In a two-fingered gripper, one motor shaft swings this part. It moves its own jaw and drives a mirrored partner for the other jaw.

Datum: the shaft's axis; z = 0 is 0.15 mm above the gripper's 8 mm body plate, which has a 14.6 mm hole here.

- Shaft: 7 mm square from z = −7.65 to 1.35, with an M4 thread in its end; washer 9 × 0.8.
- Partner: axis 20 mm away at +x, module 1, pressure angle 20°, equal and opposite motion.
- Jaw: pivots on a 4 mm shoulder screw, shoulder 6 long, 30 mm from the axis. That radius points along +y at 0° and swings from 8° inward to 38° outward.
- A parallel link turns on a pivot at x = −11, y = −4; its eye is 7.4 across.

The clutch slips at 0.9 N m. Dust. Two a year.

Gear, crank and socket lie on one axis, so they are one PA12 print, 5.7 mm thick. That leaves 0.3 mm of play on the 6 mm shoulder.

A 20 mm centre distance at equal speed gives 20 teeth of module 1 on each side. The swing is only 46°, so six teeth are enough, with spare at both ends. With both jaws on an object, half the torque crosses them: 0.45 N m / 10 mm = 45 N, or about 25 MPa at a root when the clutch slips. If the partner's jaw alone is caught, all of it does: 90 N and about 50 MPa, which is PA12's tensile strength, so the teeth as drawn can break before the clutch slips. Before the pair is made, the toothed segments of both, outside a 10.2 mm recess round each screw, must rise from 5.7 to 10 mm, which brings this down to about 28 MPa; the cranks stay at 5.7 mm.

The crank is 5.5 mm wide. If its jaw alone is caught, 30 N acts 23 mm from the hub: 24 MPa, which PA12 stands briefly.

The hub is 14 mm across. It turns freely in the body's hole and passes the parallel link's eye by 1 mm. Its socket is broached to 6.95 mm for a press fit, 9 mm long. Washer and screw head lie in a 10.2 mm recess, below the top face. The jaw's eye has a 4.2 mm bore.

The model, in build123d:

```python
"""Drive sector."""

import math
from build123d import *

CASE_HALF = 14
SHAFT_SQUARE = 7
SQUARE_FROM = 14.5
STUB_END = 23.5
SOCKET = SHAFT_SQUARE - 0.05  # broached, a press fit without play
PALM_T = 8
SECTOR_MODULE = 1
SECTOR_TEETH = 20
CRANK_L = 30
CRANK_T = 5.7
SECTOR_X = SECTOR_MODULE * SECTOR_TEETH / 2
WASHERS = {3: (7, 3.2, 0.5), 4: (9, 4.3, 0.8)}  # ISO 7089
UP = Align.CENTER, Align.CENTER, Align.MIN
Z = Vector(0, 0, 1)
SIDES = 1, -1


def sin(angle):
    return math.sin(math.radians(angle))


def cos(angle):
    return math.cos(math.radians(angle))


def polar(radius, angle):
    return radius * cos(angle), radius * sin(angle)


def facing(at, way, across=None):
    """A place whose z points along way."""
    return Plane(origin=at, x_dir=across, z_dir=way).location


def block(xs, ys, zs, mode=Mode.ADD):
    """A box between its limits, in the open part."""
    with Locations(tuple(sum(limits) / 2 for limits in (xs, ys, zs))):
        Box(*(abs(b - a) for a, b in (xs, ys, zs)), mode=mode)


def boss(d, height, way, *places, mode=Mode.ADD):
    """Round bosses from each place along way, in the open part."""
    with Locations(*[facing(at, way) for at in places]):
        Cylinder(d / 2, height, align=UP, mode=mode)


def holes(d, depth, way, *places):
    boss(d, depth, way, *places, mode=Mode.SUBTRACT)


def gear_outline(pitch_d, module, teeth, backlash, angles):
    """The root circle of a gear of 20 degrees, with involute teeth at the given angles."""
    pitch, base = pitch_d / 2, pitch_d / 2 * cos(20)
    root, tip = pitch - 1.25 * module, pitch + module

    def involute(radius):
        angle = math.acos(min(base / radius, 1))
        return math.degrees(math.tan(angle) - angle)

    def half(radius):
        return 90 / teeth - math.degrees(backlash / pitch_d) + involute(pitch) - involute(radius)

    with BuildSketch(mode=Mode.PRIVATE) as outline:
        with BuildLine():
            for angle, following in zip(angles, [*angles[1:], angles[0] + 360]):
                for side in SIDES:
                    Line(polar(root, angle + side * half(base)), polar(base, angle + side * half(base)))
                    ThreePointArc(*[polar(r, angle + side * half(r)) for r in (base, pitch, tip)])
                ThreePointArc(*[polar(tip, angle + k * half(tip)) for k in (-1, 0, 1)])
                ThreePointArc(*[polar(root, a) for a in (angle + half(base), (angle + following) / 2, following - half(base))])
        make_face()
    return outline.sketch


def shaft_socket(mouth, end, stock, y=0):
    """Cuts the square socket for an output shaft, right through, in the open part."""
    side = SOCKET - 2 * stock
    block((-side / 2, side / 2), (y - side / 2, y + side / 2), (mouth, end), Mode.SUBTRACT)
    with BuildSketch(mode=Mode.PRIVATE) as lead_in:
        Rectangle(SOCKET + 0.8, SOCKET + 0.8)
    extrude(lead_in.sketch.moved(Pos(0, y, mouth)), amount=0.4 + stock, taper=45, mode=Mode.SUBTRACT)


CRANK_Z, CRANK_W, CRANK_EYE_D, CRANK_BORE, CRANK_HUB_D = PALM_T / 2 + 0.15, 5.5, 7.4, 4.2, 14
SECTOR_SOCKET = [z - CASE_HALF - PALM_T / 2 - CRANK_Z for z in (SQUARE_FROM, STUB_END)]
stock = 0
first_tooth = -54
driven = True
stock = stock

pitch = 360 / SECTOR_TEETH
angles = [first_tooth + k * pitch for k in range(6)]
teeth = gear_outline(2 * SECTOR_X, SECTOR_MODULE, SECTOR_TEETH, 0.15, angles)
with BuildPart() as crank:
    with BuildSketch():
        add(teeth)
        Polygon((0, 0), *[polar(3 * SECTOR_X, angles[0] - pitch / 2 + k * 2 * pitch) for k in range(4)], align=None, mode=Mode.INTERSECT)
        Circle(CRANK_HUB_D / 2)
        Rectangle(CRANK_W, CRANK_L, align=(Align.CENTER, Align.MIN))
        with Locations((0, CRANK_L)):
            Circle(CRANK_EYE_D / 2)
            Circle(CRANK_BORE / 2, mode=Mode.SUBTRACT)
    extrude(amount=CRANK_T)
    if driven:
        mouth, end = SECTOR_SOCKET
        boss(CRANK_HUB_D, -mouth, -Z, (0, 0, 0))
        holes(WASHERS[4][0] + 1.2, CRANK_T, Z, (0, 0, end))
        shaft_socket(mouth, end, stock)
    else:
        Hole(CRANK_BORE / 2)

result = crank.part
```
